The hub of a six-rotor drone is two parallel plates 42 mm apart, and this is the lower one; from its centre, six arm roots lie every 60° from x, with M4 threads at radii 160 and 181 mm and 3 mm dowels at 170.5, all 13 mm off the arm's line, and four leg sockets at 45° to the axes, with M4 threads at radii 135 and 181, 10 mm off. Six 2 mm walls stand 142 mm out between the arms, each on two 16 mm tabs 70 mm apart; M3 pillars stand at (±40, ±100), (±108, ±62), (60, 26.5) and (60, 73.5), circuit-board posts at (±44, -52) and (±20, 78), and two cable bundles of up to 8 mm leave at (±64, -122). Each arm pulls outward with 1.3 kN, cooling air enters under the board, stray water must drain, and 40 are needed yearly.

The arms' pull runs in the plane of the plate, so thin stiff sheet suits it: 2 mm 6061-T6, milled and anodised. Across a 46 mm lobe, less two screw holes, the mean stress is 1,300 / (37 x 2) = 18 MPa.

The outline is a hexagon, 148 mm to its flats, with a lobe to 187 mm under each root. The legs stand at 45° and the nearest arms at 60°, so ears beside the four slanted lobes carry the leg sockets. Outer corners are rounded to 6 mm.

The dowels set the arms' directions. Their holes are 3.02 mm and masked during anodising, while the screws have clearance. The wall slots are 17.6 x 2.2 mm with a 0.5 mm lead-in on the upper face, because the walls drop in from above.

Two 30 x 50 mm openings let air in under the board. Six 3.4 mm drains lie near the walls, and two 12 mm holes take grommets for the cables.

The model, in CadQuery:

```python
"""Lower plate."""

import math
import cadquery as cq

CLEAR = {3: 3.4, 4: 4.5}  # ISO 273 medium
DOWEL_SLIP = 3.02
END_CHAMFER = 0.5
PLATE_T = 2
HUB_APOTHEM, LOBE_R, LOBE_W = 148, 187, 46
WALL_R = 142
WALL_T = 2
TAB_PITCH = 70
TAB_SLOT = 17.6
DRAIN_R = 132
HOOD_POSTS = [(x, y) for x in (-40, 40) for y in (-100, 100)]
RIM_POSTS = [(x, y) for x in (-108, 108) for y in (-62, 62)]
INLET = (30, 50)
INLET_X = 24
INLET_Y = -10
DSUB_AT = (60, 50)
DSUB_PITCH = 47
DSUB_POSTS = [(DSUB_AT[0], DSUB_AT[1] + end * DSUB_PITCH / 2) for end in (1, -1)]
HARNESS_HOLES = [(64, -122), (-64, -122)]
EYE_D = 12
ARMS = 6
HINGE_R = 202
ROOT_SCREWS = [(x, y) for x in (-42, -21) for y in (-13, 13)]
ROOT_DOWELS = [(-31.5, y) for y in (-13, 13)]
PDB_POSTS = [(-44, -52), (44, -52), (-20, 78), (20, 78)]
LEG_R = 156
LEG_FLANGE = (-26, 30)
LEG_BLOCK_W = 32
LEG_SCREWS = [(x, y) for x in (-21, 25) for y in (-10, 10)]
SIDES = (1, -1)


def swung(x, y, angle):
    """A point turned about the origin."""
    c, s = math.cos(math.radians(angle)), math.sin(math.radians(angle))
    return x * c - y * s, x * s + y * c


LEG_HOLES = [swung(LEG_R + x, y, 45 + 90 * k) for k in range(4) for x, y in LEG_SCREWS]


def hub_blank():
    corner_d = 2 * HUB_APOTHEM / math.cos(math.pi / ARMS)
    blank = cq.Workplane("XY").polygon(ARMS, corner_d).extrude(PLATE_T)
    lobes = cq.Workplane("XY").rect(2 * LOBE_R, LOBE_W).extrude(PLATE_T)
    for k in range(ARMS // 2):
        blank = blank.union(lobes.rotate((0, 0, 0), (0, 0, 1), 60 * k))
    for x, y in ((x, y) for x in SIDES for y in SIDES):  # an ear beside each slanted lobe carries a leg
        reach, half = LEG_R + LEG_FLANGE[1] + 2, LEG_BLOCK_W / 2 + 2
        points = [(0, 0), swung(0, -half, 45), swung(reach, -half, 45), swung(LOBE_R, -LOBE_W / 2, 60)]
        ear = cq.Workplane("XY").polyline([(x * u, y * v) for u, v in points]).close().extrude(PLATE_T)
        blank = blank.union(ear)
    return blank.edges("|Z").fillet(6)


def hub_plate():
    """Its top face looks into the hub, and there the slots for the walls' tabs have a lead-in."""
    plate = hub_blank()
    slots = (
        cq.Workplane("XY")
        .pushPoints([(-TAB_PITCH / 2, WALL_R), (TAB_PITCH / 2, WALL_R)])
        .slot2D(TAB_SLOT, WALL_T + 0.2)
        .extrude(PLATE_T)
    )
    for k in range(ARMS):
        plate = plate.cut(slots.rotate((0, 0, 0), (0, 0, 1), 60 * k))
    rims = plate.faces(">Z").val().innerWires()
    return plate.newObject(rims).edges().chamfer(END_CHAMFER)


def make_lower_plate():
    inlets = (
        cq.Workplane("XY")
        .pushPoints([(side * INLET_X, INLET_Y) for side in SIDES])
        .rect(*INLET)
        .extrude(PLATE_T)
        .edges("|Z")
        .fillet(8)
    )
    root_screws = [swung(HINGE_R + x, y, 60 * k) for k in range(ARMS) for x, y in ROOT_SCREWS]
    root_dowels = [swung(HINGE_R + x, y, 60 * k) for k in range(ARMS) for x, y in ROOT_DOWELS]
    drains = [swung(DRAIN_R, 0, 30 + 60 * k) for k in range(ARMS)]
    return (
        hub_plate()
        .cut(inlets)
        .copyWorkplane(cq.Workplane("XY", origin=(0, 0, PLATE_T)))
        .pushPoints(root_screws + LEG_HOLES)
        .hole(CLEAR[4])
        .pushPoints(root_dowels)
        .hole(DOWEL_SLIP)
        .pushPoints(HOOD_POSTS + RIM_POSTS + PDB_POSTS + DSUB_POSTS + drains)
        .hole(CLEAR[3])
        .pushPoints(HARNESS_HOLES)
        .hole(EYE_D)
    )


result = make_lower_plate()
```
